- Closes the lowest part of a cart tower's back, where feet knock it; carries no other load.
- Datum: the tower's centre, x forward, y across, z from the underside of the base plate.
- Fixing face: two rails with their rear faces at x = -99.5, flat to about y = ±96. They hold M4 nuts at y = ±75, z = 42 and z = 148.
- Below it: the base plate, top at z = 9.5, with corners at (-103, ±103) and (-75, ±205). The band must not stand out past this outline.
- Above it: a cover that starts at z = 161.
- At the sides: wall panels that end at x = -61. Seams of 1 mm to cover and panels.
- Comes off for service; hands meet its edges. Painted surroundings, damp wiping.
- Mains parts at 230 V lie behind it. It has no earth wire: its earth is the contact with the rails, which are bare aluminium and earthed.
- 20 needed a year.

The base plate's outline sets the shape: a flat back, two slanted wings and two short returns to the side walls. One strip of 1.52 mm aluminium 5052-H32 makes all of it, cut on the laser and folded four times. There are two shallow bends of 14 degrees at y = ±103 and two of 76 degrees at the corners.

The band is 150 mm high, from z = 10 to 160. Its corners lie at y = ±204.5, just inside the plate. Beyond the rails the wings, about 105 mm long, are unsupported; the 13 mm returns stiffen their ends and stop 1 mm short of the wall panels.

Four 4.5 mm holes match the rails' nuts, so the band comes straight off to the rear. The cut edges are broken by 0.3 mm on both faces, brushed before painting, because hands hold them during service. The inner face is masked where it lies on the two rails and stays bare there, because paint could cut the band off from earth.

The model, in build123d:

```python
"""Rear band."""

import math
from collections import namedtuple
from build123d import *

PITCH = {3: 0.5, 4: 0.7, 5: 0.8, 6: 1.0, 8: 1.25, 10: 1.5}  # ISO 261 coarse
CLEARANCE = {3: 3.4, 4: 4.5, 5: 5.5, 6: 6.6, 8: 9.0}  # ISO 273 medium
SUNK_HEAD = 2.24  # ISO 10642: head diameter over thread diameter
LEAD_IN = 0.4  # chamfer at the mouth of every reamed bore
EDGE_BREAK = 0.3  # on the cut edges that a hand meets: milled on blocks and plates, brushed on sheet and sawn ends
SKIN_T = 1.52
SKIN_R = 1.52
SEAM = 1  # gap between two covers
STEM_D = 10
KINK_Y, SIDE_Y = 103, 203  # half widths of the flat faces and of the tower
SIDE_X = (-61, 58)
REAR_X = -101
REAR_CORNER = -73.5
BAND_PROUD = 1.5
BAND_Z = (10, 160)
COVER_SCREW_Y = 75
RAILS_Z = (42, 502)
SOCKET_Z = 188
SOCKET_RAIL_SCREWS = (-40, 40)
X = Vector(1, 0, 0)
Z = Vector(0, 0, 1)
SIDES = (-1, 1)  # near, far
LOW = (Align.CENTER, Align.CENTER, Align.MIN)


def facing(at, out, x_dir=None):
    """The place at a point whose z points along out."""
    return Plane(origin=at, z_dir=out, x_dir=x_dir).location


Bore = namedtuple("Bore", "kind d at along depth")
REAR_BAND_BORES = [Bore("clear", 4, (REAR_X, s * COVER_SCREW_Y, z), X, SKIN_T) for z in (RAILS_Z[0], SOCKET_Z + SOCKET_RAIL_SCREWS[0]) for s in SIDES]


def core_depth(bore):
    """How deep a blind thread's core hole goes: its tap needs room under the tip."""
    return bore.depth + (1.6 if bore.d == STEM_D else 3) * PITCH[bore.d]


def holes(bores):
    """Cuts a table of holes into the part that is being built."""
    for bore in bores:
        with Locations(facing(bore.at, bore.along)):
            d = CLEARANCE[bore.d] if bore.kind in ("clear", "sunk") else bore.d
            Cylinder(d / 2, bore.depth, align=LOW, mode=Mode.SUBTRACT)
            if bore.kind == "tap":
                Cylinder((d - PITCH[d]) / 2, core_depth(bore), align=LOW, mode=Mode.SUBTRACT)
            if bore.kind in ("sunk", "ream"):
                mouth = SUNK_HEAD * bore.d / 2 if bore.kind == "sunk" else d / 2 + LEAD_IN
                with Locations((0, 0, -1)):
                    Cone(mouth + 1, 0, mouth + 1, align=LOW, mode=Mode.SUBTRACT)


def beside(points, distance):
    """The line that runs at a distance to the left of these points, with mitred corners."""
    points = [Vector(p) for p in points]
    normals = [Z.cross(b - a).normalized() for a, b in zip(points, points[1:])]
    pairs = zip(normals[:1] + normals, normals + normals[-1:])
    return [p + (m + n) * (distance / (1 + m.dot(n))) for p, (m, n) in zip(points, pairs)]


def folded(points, thickness, radius):
    """Section of bent sheet: one face follows the points, and the metal lies to their left."""
    face, back = [Vector(p) for p in points], beside(points, thickness)
    with BuildSketch() as section:
        with BuildLine():
            Polyline(*face, *back[::-1], close=True)
        make_face()
        for k in range(1, len(face) - 1):
            turns_left = (face[k] - face[k - 1]).cross(face[k + 1] - face[k]).Z > 0
            for corner, outside in ((face[k], turns_left), (back[k], not turns_left)):
                fillet(section.vertices().sort_by_distance(corner)[0], radius + thickness * outside)
    return section.sketch


def cut_edges(sheet):
    """The edges along the cuts of a thin sheet piece, on both of its faces."""
    def across(edge):
        return math.isclose(edge.length, SKIN_T, abs_tol=0.001)
    cuts = sheet.faces().filter_by(lambda face: any(map(across, face.edges())))
    return [edge for edge in cuts.edges() if not across(edge)]


def rear_line(proud):
    half = [(SIDE_X[0] - SEAM, SIDE_Y + proud), (REAR_CORNER - proud, SIDE_Y + proud), (REAR_X, KINK_Y)]
    return half + [(x, -y) for x, y in half[::-1]]


def shell(line, heights):
    extrude(Plane.XY.offset(heights[0]) * folded(line, SKIN_T, SKIN_R), amount=heights[1] - heights[0], dir=Z)


brushed = True

with BuildPart() as part:
    shell(rear_line(BAND_PROUD), BAND_Z)
    if brushed:
        chamfer(cut_edges(part), EDGE_BREAK)
    holes(REAR_BAND_BORES)

result = part.part
```
